- Stops water that runs down inside a column from dripping past the motor into the electronics below.
- Datum: the motor's upright axis, on the column foot's flat upper face.
- Motor: 40 mm square with 4 mm corners, fixed. It hangs down through the foot.
- Hole in the foot: 43 mm square with 6.5 mm corners.
- On one side (x = -25) a flat upright post stands on the foot.
- On the other side the nearest cable gland begins at x 48.
- The motor comes up or down through the seal at assembly and repair.
- Mist and fertiliser in the air; the motor gets warm.
- 50 a year.

There is a gap of 1.5 mm round the motor, and a collar that grips the motor and sticks to the foot closes it. I cut it from 4 mm closed-cell foam, which stretches over the motor and doesn't soak up water.

The hole is 36.6 mm square, so the foam is stretched by 1.7 mm on each side and stays tight although motor and hole are never quite concentric. Its corners have a 2.3 mm radius to follow the motor's.

Outside it measures 58 × 66 mm. It sits off centre, because the post leaves only 3.5 mm of foot beside the hole; there the foam's edge ends at the post's face. On the other three sides it has 11.5 mm to stick on. It is a flat shape with adhesive on one face, cut on the laser with no tool to pay for.

The part in CadQuery (millimetres):

```python
"""Foot seal. Its underside lies on z = 0, the foot's upper face; the motor's axis stands at x = -7, not at the origin."""

import cadquery as cq

FOAM_T = 4
SCREW_X, SCREW_RISE = -7, 25  # the motor's axis, and its distance from the post's face
SPINE_FACE = SCREW_X - SCREW_RISE
FOOT_SEAL, FOOT_SEAL_GRIP = (58, 66, 4), 1.7  # foam closes round the motor
LIFT_MOTOR = (40, 112)


def rounded(w, h, r, t, centre=(0, 0)):
    return (
        cq.Workplane("XY")
        .center(*centre)
        .rect(w, h)
        .extrude(t)
        .edges("|Z")
        .fillet(r)
    )


grip = LIFT_MOTOR[0] - 2 * FOOT_SEAL_GRIP
seal = rounded(*FOOT_SEAL, FOAM_T, (SPINE_FACE + FOOT_SEAL[0] / 2, 0)).cut(
    rounded(grip, grip, FOOT_SEAL[2] - FOOT_SEAL_GRIP, FOAM_T, (SCREW_X, 0))
)

result = seal
```
